In a 25 kN screw jack, one turning part takes the worm's drive and pushes or pulls the lifting screw. Positions are from its mid-plane.

- Worm: one start, right hand, ZA, axial module 2.15, 20°, pitch diameter 25.5, tip 29.8. Its axis is 45 mm away and square. Ratio 30:1, backlash 0.1 to 0.3 mm, for which the worm's thread is 0.2 mm thinner than half its pitch.
- Screw: Tr30x6, right hand. It slides through without turning.
- Bearings: two 32009 X, 45 mm bore, 20 wide, inner faces 18 mm either side. They take the thrust.
- O-rings, 40 x 3, in 40.2 mm bores, rub on each end from 44 to 48 mm out. Other parts begin at 54.5.
- It enters through an 87 mm bore, 6.5 mm low, beneath the worm.
- 25 kN both ways, 84 Nm, 50 rpm, greased.
- The shop's hobber feeds only along the wheel's axis.
- Needed: 1,500 a year.

Gear and nut are one piece, so no joint has to carry 25 kN and 84 Nm. Aluminium bronze CuAl10 suits sliding against steel at both places. The blank is turned from centrifugally cast tube.

The nut thread is fully formed over 71 mm, giving 25,000 / (254 x 71 / 6) = 8.3 MPa. Shoulders of 53 mm pass the thrust to the bearings at 41 MPa. They stay below the tooth roots, at 59 mm, so the cutter runs clear.

The rim is 71 x 19 mm and throated to wrap the worm, which gives line contact instead of near-point contact. The hobber cannot cut that, so the 30 gaps are milled on five axes, located on the bearing seats. Lowered by 6.5 mm, the rim clears the worm by 1.1 mm.

The seats are 45.035 mm, for a press fit. The 40 mm noses carry the O-rings, with a 2.5 mm lead-in.

The part in build123d (millimetres):

```python
"""Worm wheel. Throated wheel and nut in one."""

from math import asin, degrees, hypot, pi, radians, sqrt, tan
from build123d import *

LEAD = 6
TR_ANGLE = 30
NUT_BORE = 24
NUT_ROOT = 31
NUT_MOUTH = 32
NUT_CHAMFER = 2.5
TR_TIP = 2  # width of the groove's floor
MODULE = 2.15
TEETH = 30
PRESSURE_ANGLE = 20
CENTRES, TIP_ROOM = 45, 0.5
WHEEL_D = MODULE * TEETH
WORM_D = 2 * CENTRES - WHEEL_D
WORM_TIP = WORM_D + 2 * MODULE
WORM_LEAD = pi * MODULE
RIM_D, RIM_W, RIM_CHAMFER, THROAT_R = 71, 19, 1, WORM_D / 2 - MODULE
WHEEL_SHOULDER_D, WHEEL_SHOULDER = 53, 18
TAPER_BORE = 45
TAPER_W = 20
HUB_D = TAPER_BORE + 0.035
HUB_END = WHEEL_SHOULDER + TAPER_W
NOSE_D = 40
NOSE_END = 51
LEAD_IN = 2.5  # for the O-rings: so long, and so much off the diameter
BREAK = 0.5  # broken edges


def section(*points):
    """The half section of a turned shape, from points (diameter, z)."""
    return Face(Wire.make_polygon([(d / 2, 0, z) for d, z in points]))


def both_ends(half):
    """An outline and its mirror image about z = 0."""
    return half + [(d, -z) for d, z in reversed(half)]


def helical_groove(floor_d, mouth_d, floor_w, angle, lead, start, turns):
    """Turns of a right-hand thread groove about Z; the first begins on +X at z = start."""
    mouth_w = floor_w + abs(mouth_d - floor_d) * tan(radians(angle / 2))
    groove = section(*both_ends([(floor_d, floor_w / 2), (mouth_d, mouth_w / 2)]))
    turn = Solid.sweep(groove, Edge.make_helix(lead, lead, floor_d / 2), is_frenet=True)
    return [Pos(Z=start + k * lead) * turn for k in range(turns)]


def flank_point(z, depth, side):
    """Where the worm's flank, so far outside its pitch line, touches the wheel at height z. There the worm's section is a rolling rack."""
    reach, lean = WORM_D / 2 + depth, tan(radians(PRESSURE_ANGLE))
    r = hypot(reach, z)
    along = side * (WORM_LEAD / 4 + (WORM_D / 2 - r) * lean) + MODULE / 2 * asin(z / r)
    touch = depth / (side * lean * reach / r + MODULE / 2 * z / r ** 2)  # here the flank's normal meets the pitch point
    return Vector(CENTRES - reach, touch).rotate(Axis.Z, degrees(2 * (along - touch) / WHEEL_D))


def make_tooth_gap():
    """The wheel's gap on +X, which wraps the worm."""
    tip, floor = WORM_TIP / 2, WORM_TIP / 2 + TIP_ROOM
    with BuildPart() as gap:
        for z in [(RIM_W + 1) * k / 8 for k in range(-4, 5)]:
            first, last = (WHEEL_D - RIM_D) / 2, sqrt(tip ** 2 - z ** 2) - WORM_D / 2
            left, right = ([flank_point(z, first + (last - first) * k / 5, side) for k in range(6)] for side in (1, -1))
            root = Vector(CENTRES - sqrt(floor ** 2 - z ** 2), 0).rotate(Axis.Z, degrees(asin(z / floor)) / TEETH)
            with BuildSketch(Plane.XY.offset(z)):
                with BuildLine():
                    Spline(left)
                    ThreePointArc(left[-1], root, right[-1])
                    Spline(right[::-1])
                    Line(right[0], left[0])
                make_face()
        loft()
    return gap.part


gap = make_tooth_gap()
turns = 2 * (HUB_END // LEAD + 2)
thread = helical_groove(NUT_ROOT, NUT_BORE - 1, TR_TIP, TR_ANGLE, LEAD, -turns / 2 * LEAD, turns)
with BuildPart() as wheel:
    revolve(section(*both_ends([
        (RIM_D, RIM_W / 2 - RIM_CHAMFER), (RIM_D - 2 * RIM_CHAMFER, RIM_W / 2), (WHEEL_SHOULDER_D, RIM_W / 2), (WHEEL_SHOULDER_D, WHEEL_SHOULDER),
        (HUB_D, WHEEL_SHOULDER), (HUB_D, HUB_END - BREAK), (HUB_D - 2 * BREAK, HUB_END), (NOSE_D, HUB_END),
        (NOSE_D, NOSE_END - LEAD_IN), (NOSE_D - LEAD_IN, NOSE_END), (0, NOSE_END)])))
    Torus(CENTRES, THROAT_R, mode=Mode.SUBTRACT)
    with PolarLocations(0, TEETH, 90):
        add(gap, mode=Mode.SUBTRACT)
    revolve(section(*both_ends([(NUT_BORE, HUB_END - NUT_CHAMFER), (NUT_MOUTH, HUB_END), (NUT_MOUTH, NOSE_END), (0, NOSE_END)])), mode=Mode.SUBTRACT)
    add(thread, mode=Mode.SUBTRACT)

result = wheel.part
```
